The shaft set of a robot's wrist is to be built on the bench and slid into the wrist as one unit; this is its housing. Measure from the seat face in the wrist body, positive towards the hand. Ahead of the face is a 58 mm bore, 84 deep. Behind it is an 80 mm recess with 8 mm free, then the forearm's 64 mm bore. The face has four M4 threads on a 68 mm circle. Inside go two 30 x 42 x 7 bearings, at -10 to -3 and +75 to +82, and a 30 x 47 x 7 lip seal at -20 to -13. A bevel gear about 30 mm beyond the front bearing pushes sideways with some 0.5 kN. The unit must also come out again for repair. 800 a year, at the end of an arm where weight counts.

Everything here is round about one axis, so it is turned from hollow 6061-T6 bar, which is light enough for the end of an arm. The second bearing seat is bored with the body held in a collet, to keep it true to the first.

The body is 57.97 mm, a sliding fit in the 58 bore, and leaves 8 mm of wall round the front bearing; the rear one sits in the flange and the nose, with at least 7 mm round it. Between them the bore drops to 38, so each outer ring has a 2 mm shoulder. Their centres are 85 mm apart, which keeps the overhung gear's load on the front bearing to about 1.4 times the gear force.

A 79 x 7 flange lies in the recess with its four screw heads sunk. Two more M4 threads go right through it, so screws can jack the unit out. Behind the flange a 56 mm nose holds the seal and part of the rear bearing's seat inside the forearm's bore.

CAD program (FreeCAD, mm):

```python
"""Wrist cartridge. z = 0 is the free end of its nose, 20 behind the seat face, and z runs towards the hand. Levels named X are measured from the wrist's centre."""

import math
import FreeCAD as App
import Part
from FreeCAD import Vector


def polar(radius, angle):
    return radius * math.cos(math.radians(angle)), radius * math.sin(math.radians(angle))


def circle_of(diameter, number, first=0):
    return [polar(diameter / 2, first + 360 * k / number) for k in range(number)]


CLEARANCE_D = 4.5  # ISO 273
COUNTERBORE_D = 8
LEAD_IN = 0.5
SLIP_PLAY = 0.03  # g6 in H7
BOND = 0.03  # play for a retaining compound that a puller can break

FOREARM_LENGTH = 1295
OUTER_SHAFT_SEAL = (30, 47, 7)
WRIST_PILOT_D = 80
FOREARM_SPIGOT = 4
FOREARM_END = 1153
WRIST_JOINT = FOREARM_END - FOREARM_LENGTH
CARTRIDGE_D, CARTRIDGE_NOSE, CARTRIDGE_FLANGE_T, CARTRIDGE_BOLT_CIRCLE = 58, (56, 13), 7, 68
CARTRIDGE_SEAT_X = WRIST_JOINT + FOREARM_SPIGOT + 1 + CARTRIDGE_FLANGE_T  # its flange lies sunk in the bore that takes the forearm's spigot
CARTRIDGE_X = CARTRIDGE_SEAT_X - CARTRIDGE_FLANGE_T - CARTRIDGE_NOSE[1]

# (diameter, where it ends) outside and inside
outer = [CARTRIDGE_NOSE, (WRIST_PILOT_D - 1, CARTRIDGE_SEAT_X - CARTRIDGE_X), (CARTRIDGE_D - SLIP_PLAY, 102)]
inner = [(OUTER_SHAFT_SEAL[1], 7), (42 + BOND, 17), (38, 95), (42 + BOND, 102)]

CARTRIDGE_BOLTS = circle_of(CARTRIDGE_BOLT_CIRCLE, 4, 45)
JACKING_TAPS = circle_of(CARTRIDGE_BOLT_CIRCLE, 2)
BOLT_M, BOLT_GRIP = 4, 3


def stepped(steps, way):
    """(radius, z) along a list of steps, with a lead-in on every outside corner. way: 1 on a shaft, -1 in a bore."""
    points, start = [], 0
    for k, (d, end) in enumerate(steps):
        r = d / 2
        lead_at_start = k == 0 or way * (d - steps[k - 1][0]) > 0
        lead_at_end = k == len(steps) - 1 or way * (d - steps[k + 1][0]) > 0
        points += [(r - way * LEAD_IN, start), (r, start + LEAD_IN)] if lead_at_start else [(r, start)]
        points += [(r, end - LEAD_IN), (r - way * LEAD_IN, end)] if lead_at_end else [(r, end)]
        start = end
    return points


profile = [Vector(r, 0, z) for r, z in stepped(outer, 1) + stepped(inner, -1)[::-1]]
face = Part.Face(Part.makePolygon(profile + profile[:1]))
casting = face.revolve(Vector(0, 0, 0), Vector(0, 0, 1), 360)

seat_z = CARTRIDGE_SEAT_X - CARTRIDGE_X
flange_z = seat_z - CARTRIDGE_FLANGE_T
cuts = []
for x, y in CARTRIDGE_BOLTS:
    cuts.append(Part.makeCylinder(COUNTERBORE_D / 2, CARTRIDGE_FLANGE_T - BOLT_GRIP + 1, Vector(x, y, flange_z - 1)))
    cuts.append(Part.makeCylinder(CLEARANCE_D / 2, CARTRIDGE_FLANGE_T + 2, Vector(x, y, flange_z - 1)))
for x, y in JACKING_TAPS:
    cuts.append(Part.makeCylinder(BOLT_M / 2, CARTRIDGE_FLANGE_T + 2, Vector(x, y, flange_z - 1)))

result = casting.cut(cuts)
Part.show(result)
```
